- Fixes a push handle to a toy robot's head, one at each ear, and shows as a round cap.
- Datum: middle of the head on the ear axis; X outward, Y up, seam plane at Z 0.
- Head: split hexagon sockets from X 94 to 107, corners on the seam, 19.8 across flats at X 94 and 0.5 degree wider a side outward. Screws draw them shut afterwards.
- Inner head wall: outboard face X 79.2, inboard face X 77, with a window 8 mm wide and 8.8 mm to either side of the seam.
- Handle: the same taper continues from X 107.5; cap seat 25.5 mm across at X 132.6.
- Load: 2 N m between handle and head, 60 N across the axis.
- Pushed in by hand from outside; no visible fastener.
- 100,000 a year.

Turning load, no play and no visible screw lead to one keyed plug. The body is a hexagon, 20 mm across flats at X 94 and tapered 0.5 degree a side. It slides in before the sockets' screws are driven, and the sockets, 0.2 mm tight, clamp it when they are drawn shut.

Two prongs, 7 mm wide and about 1.4 mm thick, snap behind the inner wall. Each barb must bend about 1 mm to pass the window, over 15 mm of length: 1.5 x 1.4 x 1.05 / 15² = 1 % strain. Acetal takes that and springs back, which is why I choose it.

The tube is cored 14.4 mm across flats at X 94, leaving 2.8 to 3.5 mm of wall, which limits sink marks. The mould parts along the axis through the hexagon's corners, and one slide forms the bore and frees the prongs.

The 25 mm cap fills the handle's seat. A small flat on its edge hides the gate.

CAD program (build123d, mm):

```python
"""Ear lock. Grey cap on a tapered hexagon tube, which keys the handle to the head without play, along X as in the right ear."""

from math import radians, tan
from build123d import *

DRAFT = 0.7
LEAST_DRAFT = 0.55
ROOT, RIB_ROOT = 1, 0.6  # rounding of the bore's corners and the prongs' roots, and of the bore's closed end
EAR_CAP_R, EAR_CAP_X, EAR_GATE_FLAT = 12.5, 132.6, 0.3
EAR_WALLS = (94, 99.7)
HEX_AF = 20
HEX_TAPER = 0.5
HEX_BORE, CATCH_X, PRONG_W, PRONG_Z, PRONG_TIP = 14.4, 77, 7, 8.7, 70.5
CUT = Mode.SUBTRACT
SIDES = (-1, 1)


def lean(height, draft=DRAFT):
    return abs(height) * tan(radians(draft))


def bar(lx, ly, z0, z1, at=(0, 0), turn=0, draft=DRAFT):
    """A block of lx by ly at z0, which narrows toward z1 (widens, with a negative draft)."""
    d, up = lean(z1 - z0, draft), 1 if z1 > z0 else -1
    wedge = Solid.make_wedge(lx, abs(z1 - z0), ly, d, d, lx - d, ly - d)
    return Pos(*at, z0) * Rot(0, 0, turn) * Rot(90 * up, 0, 0) * Pos(-lx / 2, 0, -ly / 2) * wedge


def hex_af(x):
    """The ear lock's size across flats at x."""
    return HEX_AF + 2 * (x - EAR_WALLS[0]) * tan(radians(HEX_TAPER))


def hexagon(x0, x1, tight=0, y=0):
    """The ear lock's tapered hexagon along X, with two corners on the seam; or its socket, so much tighter."""
    with BuildPart() as p:
        for x in (x0, x1):
            with BuildSketch(Plane((x, y, 0), x_dir=(0, 1, 0), z_dir=(1, 0, 0))):
                RegularPolygon((hex_af(x) - tight) / 2, 6, major_radius=False)
        loft(ruled=True)
    return p.part


def ear_lock_bore(out):
    """A drafted hexagon from inside the cap to past the prongs, and so much further."""
    x0, x1 = EAR_CAP_X + 0.5, PRONG_TIP - 1 - out
    across = lambda x: HEX_BORE + 2 * (EAR_WALLS[0] - x) * tan(radians(LEAST_DRAFT))
    with BuildPart() as p:
        for x in (x0, x1):
            with BuildSketch(Plane.YZ.offset(x)) as s:
                RegularPolygon(across(x) / 2, 6, major_radius=False)
                fillet(s.vertices(), ROOT)
        loft(ruled=True)
        fillet(p.faces().sort_by(Axis.X)[-1].edges(), RIB_ROOT)
    return p.part


bore = True

root, barb = EAR_WALLS[0] - 2.5, HEX_AF / 2 - 0.15
with BuildPart() as cap:
    with BuildSketch():
        with BuildLine():
            Polyline((EAR_CAP_X + 3, 0), (EAR_CAP_X, 0), (EAR_CAP_X + 0.15, EAR_CAP_R), (EAR_CAP_X + 1.8, EAR_CAP_R))
            TangentArc((EAR_CAP_X + 3, 0), (EAR_CAP_X + 1.8, EAR_CAP_R), tangent=(0, 1))
        make_face()
    revolve(axis=Axis.X)
    add([bar(8, 2, 0, s * 6, (EAR_CAP_X, EAR_CAP_R - EAR_GATE_FLAT + 1), draft=-DRAFT) for s in SIDES], mode=CUT)  # a flat for the gate
with BuildPart() as tail:  # the bore leaves two barbed prongs of it
    with BuildSketch(Plane.XZ):
        Polygon((root + 1, 0), (root + 1, PRONG_Z), (CATCH_X - 0.3, PRONG_Z), (CATCH_X - 0.3, barb), (CATCH_X - 1.2, barb), (PRONG_TIP, PRONG_Z - 0.4), (PRONG_TIP, 0), align=None)
        mirror(about=Plane.XZ)
    extrude(amount=PRONG_W / 2, both=True)
with BuildPart() as p:
    add(hexagon(root, EAR_CAP_X + 1))
    add([bar(4, 30, 0, s * 12, (root - 2, 0), draft=-DRAFT) for s in SIDES], mode=CUT)
    add([cap.part, tail.part])
    fillet([e for e in p.edges(Select.NEW).filter_by(Axis.Y) if e.center().X < root + 1], ROOT)  # the prongs' roots
    if bore:
        add(ear_lock_bore(0), mode=CUT)

result = p.part
```
